- Keeps a bundle of cables off the turning inside of a hollow reducer.
- The bundle is 53 mm across and twists by up to half a turn each way as the joint moves.
- Datum: the gear case's outer face, on the reducer's axis. The case has a 62 mm bore in a 14 mm wall.
- Behind it the reducer's parts turn round the guide in a 66 mm bore, at up to 81 rpm. That bore ends 155 mm from the datum.
- Three M4 threads, 8 mm deep, lie in the case's outer face on a 75 mm circle.
- A gearhead stands beside it and limits the room outside the case to a radius of 60 mm.
- Dry, indoors; no load but the cables' rubbing.
- 40 a year.

Between a 53 mm bundle and a 62 mm bore there is little room for a wall. The tube is 54 mm inside and 61.8 outside, which leaves 3.9 mm of material and 2.1 mm of air to the turning bore.

Acetal suits it because cable jackets slide on it without grease, and it turns cleanly at this wall. The bore's two mouths are chamfered by 2 and 1.5 mm, as that is where a twisting cable bears hardest.

The tube runs 155 mm in, right to the end of the turning bore, so no cable meets a moving edge. A flange 88 mm across and 6 mm thick stops it against the case and takes the three M4 screws. It stays well inside the 60 mm radius that the gearhead leaves.

It is turned from thick acetal tube, and only the three holes are drilled afterwards.

The part in build123d (millimetres):

```python
"""Cable guide."""

import math
from collections import namedtuple
from functools import cache
from build123d import *

CLEAR = {3: 3.4, 4: 4.5, 5: 5.5, 6: 6.6, 8: 9, 10: 11, 12: 13.5, 14: 15.5, 16: 17.5}
LEAD = 0.5  # chamfer on the flange's rim
SPOT = 1  # the reducer sits this deep in its plate, in a milled face
Reducer = namedtuple("Reducer", "flange t pcd n m body height hub hub_pcd hub_n hub_m through spigot deep pilot reach ratio race race_w race_z")
SHOULDER_UNIT = Reducer(347, 25, 320, 16, 12, 290, 90, 240, 200, 12, 16, False, 180, 12, 100, 22, 81, 278, 22, 5)
PILOT_H = 4
MOUNT_T = 20  # the plates that carry a reducer
CASE_H = 42
GUIDE_D, GUIDE_BORE, GUIDE_FLANGE, GUIDE_T, GUIDE_PCD = 62, 54, 88, 6, 75


def polar(r, angle):
    return r * math.cos(math.radians(angle)), r * math.sin(math.radians(angle))


def ring_of(pcd, n, start=None):
    """A bolt circle; it starts half a step off the x axis."""
    return [polar(pcd / 2, (180 / n if start is None else start) + 360 * k / n) for k in range(n)]


def on(spots, z=0, turn=Location()):
    return [Pos(x, y, z) * turn for x, y in spots]


def half_section(*points):
    """Half the section of a round piece: corners (radius, z), with a third number where one is chamfered."""
    outline = []
    for before, (r, z, *edge), after in zip(points[-1:] + points[:-1], points, points[1:] + points[:1]):
        corner = Vector(r, 0, z)
        outline += [corner + (Vector(p[0], 0, p[1]) - corner).normalized() * edge[0] for p in (before, after)] if edge else [corner]
    return Face(Wire.make_polygon(outline))


def cut_round(places, *points):
    """Cuts a round hole, given by its wall from the mouth down, at each place."""
    with Locations(*places):
        add(Solid.revolve(half_section((0, points[0][1]), *points, *([(0, points[-1][1])] if points[-1][0] else [])), 360, Axis.Z), mode=Mode.SUBTRACT)


def drill(places, d, depth):
    cut_round(places, (d / 2, 0), (d / 2, -depth))


GUIDE_SCREWS = ring_of(GUIDE_PCD, 3)
GUIDE_L = CASE_H + MOUNT_T - SPOT + SHOULDER_UNIT.height + PILOT_H


@cache
def make_cable_guide():
    with BuildPart() as guide:
        revolve(half_section((GUIDE_BORE / 2, -GUIDE_T, 2), (GUIDE_FLANGE / 2, -GUIDE_T, LEAD), (GUIDE_FLANGE / 2, 0), (GUIDE_D / 2 - 0.1, 0), (GUIDE_D / 2 - 0.1, GUIDE_L, 1), (GUIDE_BORE / 2, GUIDE_L, 1.5)), Axis.Z)
        drill(on(GUIDE_SCREWS), CLEAR[4], GUIDE_T)
    return guide.part


result = make_cable_guide()
```
